This part closes the top corner of a tower, where two folded sheet-steel eaves meet at a right angle. Measure from the corner where the two outer wall planes cross, at the part's lower edge. The walls rise 130 mm, then slope inward at 55 degrees to a flat top at 230 mm. The eaves begin 180.5 mm from the corner along each wall; they are 1.5 mm thick, with folds of 6 mm outside radius. The upright corner below has an 80 mm radius. All outer faces must run on flush.

The top lies on a roof sheet whose upper face is at 228.5 mm. That sheet has two 3.3 mm holes for 4.2 mm tapping screws, 95 mm in from one wall and 155 mm from the other, and the reverse. No load but handling. Indoors, 5 to 35 °C. 800 a year.

An 80 mm round that runs into a cone cannot be folded from flat sheet. With 800 a year, a mould is reasonable, and ABS suits an unloaded indoor cover.

The difficulty is draft. The walls must stay truly upright to run flush with the eaves, so they cannot be tapered. The cap therefore lies in the mould with its corner pointing up, and every face then leans away from the pull.

The upright walls are 2 mm thick. The top is 1.5 mm, the same as the eaves' sheet, so that all lie level on the roof. The folds have 6 mm radius outside, to match the eaves, and 4 mm inside. The cap ends at 180 mm, which leaves a 0.5 mm joint; 15 K moves a 180 mm ABS wall by only about 0.2 mm. The two 4.6 mm screw holes are drilled afterwards, because they do not lie along the tilted pull.

The part in CadQuery (millimetres):

```python
"""Corner cap."""

import cadquery as cq

PASSAGE = 4.6
HEIGHT = 3930
SKIN, FOLD = 1.5, 4.5  # the eaves' sheet: thickness, and inside radius of its folds
CAP_WALL = 2
CORNER = 180
CORNER_R = 80
CAP_Z = 3700
EAVE_Z = 3830
ROOF_SLOPE = 55
ROOF_SCREW = 95  # in from the walls
CAP_SCREWS = [(ROOF_SCREW, 155), (155, ROOF_SCREW)]


def crown(wall, top):
    """The tower's top corner, wall under its surface: an upright round and a cone, blended like the eaves' folds."""
    side = 4 * CORNER - wall
    return (
        cq.Workplane("XY", origin=(wall, wall, 0))
        .box(side, side, EAVE_Z - CAP_Z, centered=False)
        .edges("|Z")
        .fillet(CORNER_R - wall)
        .faces(">Z")
        .wires()
        .toPending()
        .extrude(top - EAVE_Z, taper=90 - ROOF_SLOPE)
        .edges(">>Z[-1] or >>Z[-3]")  # round the top and round the eave
        .fillet(FOLD + SKIN - wall)
    )


def cap_shell():
    corner = cq.Workplane("XY", origin=(-1, -1, -1)).box(CORNER + 1, CORNER + 1, HEIGHT + 1, centered=False)
    return crown(0, HEIGHT).cut(crown(CAP_WALL, HEIGHT - SKIN)).intersect(corner)


result = (
    cap_shell()
    .faces(">Z")
    .workplane(origin=(0, 0, HEIGHT - CAP_Z))
    .pushPoints(CAP_SCREWS)
    .hole(PASSAGE, SKIN)
)
```
